Design the servo's last gear together with the shaft that carries the customer's horn. Zero is its lower end.

- Horn: 25-tooth V spline, 5.9 mm over crests, 5.3 at the root, 4 mm long, top at 19.1; M3 screw.
- Bearings: 5 x 9 x 3 from 0 to 3, on a fixed tower inside it; 6 x 10 x 3 from 10.1 to 13.1, around the shaft.
- Driver: steel pinion, 13 teeth, module 0.4, 20 degrees, shift +0.25, 11.0 mm away, from 2.0 to 7.1; ratio 42 to 13.
- Above 7.1 a wheel of 7.55 mm radius turns on the pinion's axis.
- Sensor coupling: round-ended, 6 x 4 x 2.4, from 3.3 up.
- Stop pin: 1.5 x 6, at 6.4 mm radius, in line with the coupling's long axis; it meets lugs that begin at 7.2.

A knock brings 1.2 N m. Close shaft centres must not bind the teeth. 300,000 a year.

Gear and shaft are one piece of C360 brass, so no joint can slip. It is turned from both ends, then milled, hobbed and broached.

The knock puts 1.2 / 0.0084 = 143 N on a tooth. A 4.7 mm face keeps the root near 254 MPa, below brass's yield of about 310. The teeth are shifted by -0.25 to match the pinion, and thinned by 0.04 mm for close centres.

The lower hub is 11 mm across and leaves 1 mm of wall around the bearing. Above the teeth, the neighbouring wheel comes within 3.45 mm of the axis, so the collar is only 6.5 mm across. It ends 0.2 mm below the upper bearing.

A groove 5.2 mm across at the spline's foot, just under the root, gives the broach room for chips. It is the weakest section in torsion and sees 49 MPa.

The coupling's slot and the stop pin's hole are cut in one holding, which fixes the angle between them. The hole leaves 3.9 mm of the pin held.

The model, in build123d:

```python
"""Output gear."""

from math import acos, cos, pi, radians, sin, tan
from build123d import *

LEAD_IN = 0.2
STAGE_OUT = (0.4, 13, 42, 0.25)
PRESSURE_ANGLE = 20
THINNING = 0.012
OUT_THINNING = 0.04
END_PLAY = 0.2


def wheel_of(stage):
    return stage[0], stage[2], -stage[3]


def tip_radius(module, teeth, shift):
    return module * (teeth / 2 + shift + 1)


BREAK = 0.15
SHAFT_TOP, SHAFT_D, SPLINE_LENGTH, SPLINE_CHAMFER = 45.9, 6, 4, 0.4
SPLINE_D, SPLINE_ROOT_D, SPLINE_TEETH, SPLINE_ANGLE, SPLINE_FLAT = 5.9, 5.3, 25, 90, 0.08  # the 25T V serration of standard servo horns
RUN_OUT_D, RUN_OUT = 5.2, 0.4  # chip room for the broach at the spline's foot
HORN_THREAD, HORN_PITCH, HORN_THREAD_DEPTH, HORN_DRILL_DEPTH = 3, 0.5, 6, 8  # for the M3 horn screw
OUT_Z, OUT_HUB_D, OUT_HUB, OUT_FACE, COLLAR_D = 26.8, 11, 2, 4.7, 6.5
UPPER_BEARING_Z = 36.9
JOURNAL_SLIP = 0.015
COLLAR_TOP = UPPER_BEARING_Z - END_PLAY
LOWER_BEARING = (5, 9, 3)  # MR95ZZ
RECESS_PRESS = 0.01
RING, RING_RELIEF = 0.5, 0.3  # the land of a bearing's ring, and the step that keeps a shoulder off the other ring
INSERT_LENGTH, INSERT_WIDTH, INSERT_HEIGHT = 6, 4, 2.4
STOP_R = 6.4
STOP_PIN_D = 1.5
UP = (Align.CENTER, Align.CENTER, Align.MIN)


def level(z):
    return Plane.XY.offset(z)


def polar(radius, angle):
    return radius * cos(angle), radius * sin(angle)


def circles(builder, z, diameter):
    """The round edges of that diameter at height z."""
    return builder.edges().filter_by(GeomType.CIRCLE).filter_by(lambda e: abs(e.arc_center.Z - z) < 1e-3 and abs(2 * e.radius - diameter) < 0.08)


def spline_groove(k):
    """The corners of the spline's groove k, from outside the crests down to its flat and out again."""
    root, out, angle = SPLINE_ROOT_D / 2, SPLINE_D / 2, (2 * k + 1) * pi / SPLINE_TEETH
    mouth = SPLINE_FLAT / 2 + (out - root) * tan(radians(SPLINE_ANGLE / 2))
    corners = (out, -mouth), (root, -SPLINE_FLAT / 2), (root, SPLINE_FLAT / 2), (out, mouth)
    return [(x * cos(angle) - y * sin(angle), x * sin(angle) + y * cos(angle)) for x, y in corners]


def gear_outline(z, module, teeth, shift, thinning=THINNING):
    """Involute teeth at height z, the first one on +x."""
    pitch, pressure = module * teeth / 2, radians(PRESSURE_ANGLE)
    base, root, tip = pitch * cos(pressure), pitch + module * (shift - 1.25), tip_radius(module, teeth, shift)
    foot, thick = max(root, base), module * (pi / 2 + 2 * shift * tan(pressure)) - thinning
    flank = [(r, thick / (2 * pitch) + tan(pressure) - pressure - tan(acos(base / r)) + acos(base / r)) for r in (foot, (foot + tip) / 2, tip)]
    step, heel, land = 2 * pi / teeth, flank[0][1], flank[2][1]
    with BuildLine() as tooth:
        for side in (-1, 1):
            ThreePointArc(*[polar(r, side * half) for r, half in flank])
            if foot > root:
                Line(polar(root, side * heel), polar(foot, side * heel))
        ThreePointArc(polar(tip, -land), polar(tip, 0), polar(tip, land))
        ThreePointArc(polar(root, heel), polar(root, step / 2), polar(root, step - heel))
    with BuildSketch(level(z)) as plan:
        make_face([place * edge for place in PolarLocations(0, teeth).local_locations for edge in tooth.edges()])
    return plan.sketch


top, collar, gear_top = SHAFT_TOP - OUT_Z, COLLAR_TOP - OUT_Z, OUT_HUB + OUT_FACE
journal, band, (_, recess_d, recess) = (SHAFT_D - JOURNAL_SLIP) / 2, top - SPLINE_LENGTH, LOWER_BEARING
with BuildPart() as gear:
    with BuildSketch(Plane.XZ):
        with BuildLine():
            Polyline((0, 0), (OUT_HUB_D / 2 - BREAK, 0), (OUT_HUB_D / 2, BREAK), (OUT_HUB_D / 2, gear_top), (COLLAR_D / 2, gear_top), (COLLAR_D / 2, collar),
                     (journal, collar), (journal, band - BREAK), (SPLINE_D / 2, band), (RUN_OUT_D / 2, band), (RUN_OUT_D / 2, band + RUN_OUT), (SPLINE_D / 2, band + RUN_OUT),
                     (SPLINE_D / 2, top - SPLINE_CHAMFER), (SPLINE_D / 2 - SPLINE_CHAMFER, top), (0, top), close=True)
        make_face()
    revolve(axis=Axis.Z)
    extrude(gear_outline(OUT_HUB, *wheel_of(STAGE_OUT), OUT_THINNING), OUT_FACE)
    # The horn's spline and screw hole
    with BuildSketch(level(top)), PolarLocations(0, SPLINE_TEETH):
        Polygon(*reversed(spline_groove(0)), align=None)
    extrude(amount=RUN_OUT / 2 - SPLINE_LENGTH, mode=Mode.SUBTRACT)
    with Locations((0, 0, top)):
        CounterSinkHole(HORN_THREAD / 2, HORN_THREAD / 2 + BREAK, HORN_THREAD_DEPTH, 90)
        Hole((HORN_THREAD - HORN_PITCH) / 2, HORN_DRILL_DEPTH)
    # Seat of the lower bearing, the slot for the drive insert and the stop pin's hole
    Cylinder((recess_d - RECESS_PRESS) / 2, recess, align=UP, mode=Mode.SUBTRACT)
    Cylinder(recess_d / 2 - RING, recess + RING_RELIEF, align=UP, mode=Mode.SUBTRACT)
    chamfer(circles(gear, 0, recess_d), LEAD_IN)
    with BuildSketch(level(recess + RING_RELIEF)):
        SlotOverall(INSERT_LENGTH, INSERT_WIDTH)
    extrude(amount=INSERT_HEIGHT, mode=Mode.SUBTRACT)
    with Locations((STOP_R, 0, OUT_HUB)):
        Cylinder(STOP_PIN_D / 2, OUT_FACE, align=UP, mode=Mode.SUBTRACT)

result = gear.part
```
